Bomb squads fit their own sensors to our robot, on M5 nuts made for 6 mm slots. We need a mounting rail along each edge of the deck with at least 400 mm of usable slot, open at the ends so that nuts slide in.

The rail lies on the deck, in a strip 21 mm wide; only its front 40 mm stand out ahead of the deck. The robot's moving track passes 6 mm outboard of the rail's outer face, and rises 31 mm above the rail's top. The deck is sealed, so nothing may be screwed through it. Instead, two upright plates hold the rail by its outer face, each with one M5 screw into a slot nut, 65 and 305 mm from the front end. On one of the two rails an antenna with an M5 stud and a foot 20 mm across stands on top, 240 mm from that end. Allow for a 2 kg sensor anywhere along the length, in rain and mud. That makes 120 rails a year.

The nuts already fix the slot, and a standard 20 × 20 mm profile has it on all four sides. Milling such undercut slots into bar would cost far more than sawing bought 6063-T6 to length, so sawing is the only step before clear anodising.

I cut it to 420 mm. The slots run out at both ends, so nuts go in from either. The outer slot takes the two holding nuts and nothing else: the track runs 6 mm from it and would catch a sensor there. Sensors go on the top slot, and mustn't reach out past the rail's outer face. That slot gives 420 mm on one rail, and 420 − 20 = 400 mm on the other, beside the antenna's foot. Since the nuts clamp anywhere, the rail needs no drilled holes, and one piece serves both sides of the robot.

Only the front 40 mm hang free, where a 2 kg sensor at the end gives 2 × 9.81 × 0.040 = 0.8 N m. The rear end lies on the deck, but a jolt can lift it, and it reaches 420 − 305 = 115 mm past its screw. A lift as strong as the sensor's weight gives 2 × 9.81 × 0.115 = 2.3 N m there. Both are little for this section. Each mouth is 6 mm wide between lips 1.8 mm thick, with 11 mm of room behind for the nut. The 4.2 mm bore down the middle stays untapped.

The model, in CadQuery:

```python
"""Rail. It is drawn along z, with its front end at z = 0. RAIL.x holds the places of its two ends on the robot; only their difference, the length, counts here."""

import cadquery as cq


class RAIL:  # 20-series slotted profile
    w = 20
    x = (-185, 235)
    slot = 6
    lip = 1.8
    room = 11
    deep = 6.1
    bore = 4.2


def rail_profile():
    h, mouth, room = RAIL.w / 2, RAIL.slot / 2, RAIL.room / 2
    half = [(h, h - 1), (h, mouth), (h - RAIL.lip, mouth), (h - RAIL.lip, room), (h - RAIL.deep + room - 2.5, room), (h - RAIL.deep, 2.5)]
    face = [(x, -y) for x, y in half] + half[::-1]
    return [(x * c - y * s, x * s + y * c) for c, s in ((1, 0), (0, 1), (-1, 0), (0, -1)) for x, y in face]


rail = (
    cq.Workplane("XY")
    .polyline(rail_profile())
    .close()
    .moveTo(0, 0)
    .circle(RAIL.bore / 2)
    .extrude(RAIL.x[1] - RAIL.x[0])
)

result = rail
```
